A fixed tube has to lead a robot's cables up through its turning base joint and keep the grease around it out; 300 are needed a year. It hangs in a reducer from a recess 76.2 mm wide and 6.5 mm deep, with four M3 threads on a 66 mm circle, and must not stand proud of the face below; from the recess floor upwards, the reducer's bore is 55 mm, a turning lip seal for a 55 mm shaft sits at 128.5 to 136.5 mm, and a roof lies at 159.5 mm. The largest plug needs 40 mm of width beside the other leads, and afterwards a liner 46.6 mm in diameter drops in, whose 6 mm flange rests on the tube's top.

The seal fixes the outside at 55 mm and the liner the inside, so a 47 mm bore leaves a wall of 4 mm. The tube only guides cables, and that is ample.

It ends 149.5 mm above the recess floor: 13 mm past the seal, and low enough for the liner's flange to clear the roof by 4 mm. The 6 mm flange stays 0.5 mm inside the recess, with the M3 heads sunk 3.3 mm.

Grease could also creep down between tube and reducer. An O-ring groove 10 mm above the flange's seat closes that path.

The part is turned from hollow C45 bar, which gives the lip a smooth steel track. Track and groove are cut in one chucking, so that they run true to each other. Both mouths are chamfered 1.5 mm, and the top has an outside lead for the seal.

CAD program (FreeCAD, mm):

```python
"""Cable tube, the right way up: z = 0 is the underside of its flange, and the recess floor lies at z = 6."""

import math

import FreeCAD as App
import Part
from FreeCAD import Vector

CLEAR = {3: 3.4, 4: 4.5, 5: 5.5, 6: 6.6, 8: 9, 10: 11, 12: 13.5, 16: 18}
COUNTERBORE = {3: 6, 5: 9.5, 6: 11}
SLIP = 0.03
RING_GROOVE = (2.6, 1.6)
TUBE_SEAL = (55, 72, 8)
J1_SEAT_Z = 140


class TUBE:
    bore = 47
    flange = 76
    flange_t = 6
    recess = 6.5
    top = 296
    pcd = 66
    count = 4
    screw = 3
    sunk = 3.3


def polar(r, angle):
    return r * math.cos(math.radians(angle)), r * math.sin(math.radians(angle))


def circle_of(pcd, count):
    return [polar(pcd / 2, 360 * k / count) for k in range(count)]


TUBE_SCREWS = circle_of(TUBE.pcd, TUBE.count)


def turned(profile):
    """Revolves corners (diameter, height) about the z axis."""
    points = [Vector(d / 2, 0, z) for d, z in profile]
    face = Part.Face(Part.makePolygon(points + points[:1]))
    return face.revolve(Vector(0, 0, 0), Vector(0, 0, 1), 360)


TUBE_L, TUBE_RING_Z = TUBE.top - J1_SEAT_Z - TUBE.recess + TUBE.flange_t, 16


def ring_groove(d, z):
    """Seat of an O-ring in the outside of a spigot."""
    width, depth = RING_GROOVE
    base = Vector(0, 0, z - width / 2)
    return Part.makeCylinder(d / 2 + 1, width, base).cut(Part.makeCylinder(d / 2 - depth, width, base))


d = TUBE_SEAL[0] - SLIP
tube = turned([(TUBE.bore + 3, 0), (TUBE.flange - 1, 0), (TUBE.flange, 0.5), (TUBE.flange, TUBE.flange_t), (d, TUBE.flange_t), (d, TUBE_L - 2), (d - 2, TUBE_L),
               (TUBE.bore + 3, TUBE_L), (TUBE.bore, TUBE_L - 1.5), (TUBE.bore, 1.5)])
tube = tube.cut(ring_groove(d, TUBE_RING_Z))
for x, y in TUBE_SCREWS:
    tube = tube.cut(Part.makeCylinder(CLEAR[TUBE.screw] / 2, TUBE.flange_t, Vector(x, y, 0)))
    tube = tube.cut(Part.makeCylinder(COUNTERBORE[TUBE.screw] / 2, TUBE.sunk, Vector(x, y, 0)))

result = tube
Part.show(result)
```
